- Upright at the back of a microscope, on which a lamp arm of up to 150 g is clamped at any height.
- Datum: optical axis, z = 0 at the seat; y points from the axis to the upright.
- Seat: flat, from y = 36.5 to 63 mm, with M3 threads 6 mm deep at (±20, 54).
- Arm: grips a vertical dovetail rail, 22 mm across its face, 17 mm at the root, 4 mm deep and at least 30 mm long. The face is at y = 31 mm and looks toward the axis.
- Moving sample plate: its 29 mm wide edge comes out to y = 33.6 mm, with its top at z = 9.2 mm. Nothing may touch it.
- A hand adjusting the arm may push with 10 N at the rail's top.
- Height limit: 65 mm above the seat.
- Dry rooms; 200 a year.

The rail has to stand further forward than the plate's edge comes, so it must start above the plate. I put its foot behind the plate and let a ledge lean out over it at about 45°, from y = 36.5 mm at z = 7 to y = 30 mm at z = 14. That clears the plate's top edge by 0.6 mm and prints without support.

The rail runs from 14 to 50.5 mm, which gives the arm 36.5 mm. Behind it the body is 26 mm wide and tapers back to the foot as a gusset. At the ledge it is over 20 mm deep, so 10 N at the top gives 10 x 36.5 / 1,733 = 0.2 MPa.

That low stress lets me print it in PLA standing on its foot, although bending then pulls on the layers. In return the rail's flanks are upright walls and come out smooth for the clamp.

The foot is 4 mm thick, so M3 x 10 screws use the full 6 mm of thread. Clearances of 10 mm above them admit heads and key.

CAD program (CadQuery, mm):

```python
"""Dovetail. The upright on whose rail a condenser arm is clamped."""

import math

import cadquery as cq

PLATFORM_Y = 36.5
PLATFORM_SCREWS = [(-20, 54), (20, 54)]
M3_CLEAR = 3.4


def span(width):
    return -width / 2, width / 2


def pegs(spots, d, zs):
    """Upright cylinders between two heights."""
    return cq.Workplane("XY", origin=(0, 0, zs[0])).pushPoints(spots).circle(d / 2).extrude(zs[1] - zs[0])


def mirrored(points):
    """A whole outline from its right half."""
    return [*points, *((-x, y) for x, y in reversed(points))]


def hull(points):
    """The convex solid around a set of points."""
    points = [cq.Vector(*p) for p in points]
    sides = {}  # corner indices of each face: its normal
    for i, a in enumerate(points):
        for j, b in enumerate(points[:i]):
            for c in points[:j]:
                normal = (b - a).cross(c - a)
                if normal.Length < 1e-6:
                    continue
                normal = normal.normalized()
                heights = [(p - a).dot(normal) for p in points]
                if max(heights) < 1e-6 or min(heights) > -1e-6:
                    sides[frozenset(k for k, h in enumerate(heights) if abs(h) < 1e-6)] = normal

    faces = []
    for side, normal in sides.items():
        corners = [points[k] for k in sorted(side)]
        centre = sum(corners, cq.Vector()) * (1 / len(corners))
        u = (corners[0] - centre).normalized()
        v = normal.cross(u)
        corners.sort(key=lambda p: math.atan2((p - centre).dot(v), (p - centre).dot(u)))
        faces.append(cq.Face.makeFromWires(cq.Wire.makePolygon(corners, close=True)))
    return cq.Workplane(obj=cq.Solid.makeSolid(cq.Shell.makeShell(faces)))


height, ledge, foot_t = 50.5, 14, 4
foot = mirrored([(8, PLATFORM_Y + 0.5), (21, 51), (21, 57), (15, 59)])
base = [(x, y, z) for x, y in foot for z in (0, foot_t)]

upright = hull(base + [(x, y, z) for x in span(26) for y, z in ((35, ledge), (35, height), (43, height))])
riser = hull(base + [(x, y, z) for x in span(26) for y, z in ((30, ledge), (36, ledge), (PLATFORM_Y, ledge - 7))])

# room for the moving sample plate in the far corner of its travel
room = (
    cq.Workplane("YZ")
    .polyline([(30, ledge), (30, 0), (PLATFORM_Y, 0), (PLATFORM_Y, ledge - 7)])
    .close()
    .extrude(42 / 2, both=True)
)
rail = (
    cq.Workplane("XY", origin=(0, 0, ledge))
    .polyline(mirrored([(11, 31), (11, 31.8), (8.5, 35)]))
    .close()
    .extrude(height - ledge)
)

result = (
    upright.union(riser)
    .cut(room)
    .union(rail)
    .union(pegs(PLATFORM_SCREWS, 9, (0, foot_t)))
    .cut(pegs(PLATFORM_SCREWS, 10, (foot_t, height)))
    .cut(pegs(PLATFORM_SCREWS, M3_CLEAR, (0, foot_t)))
)
```
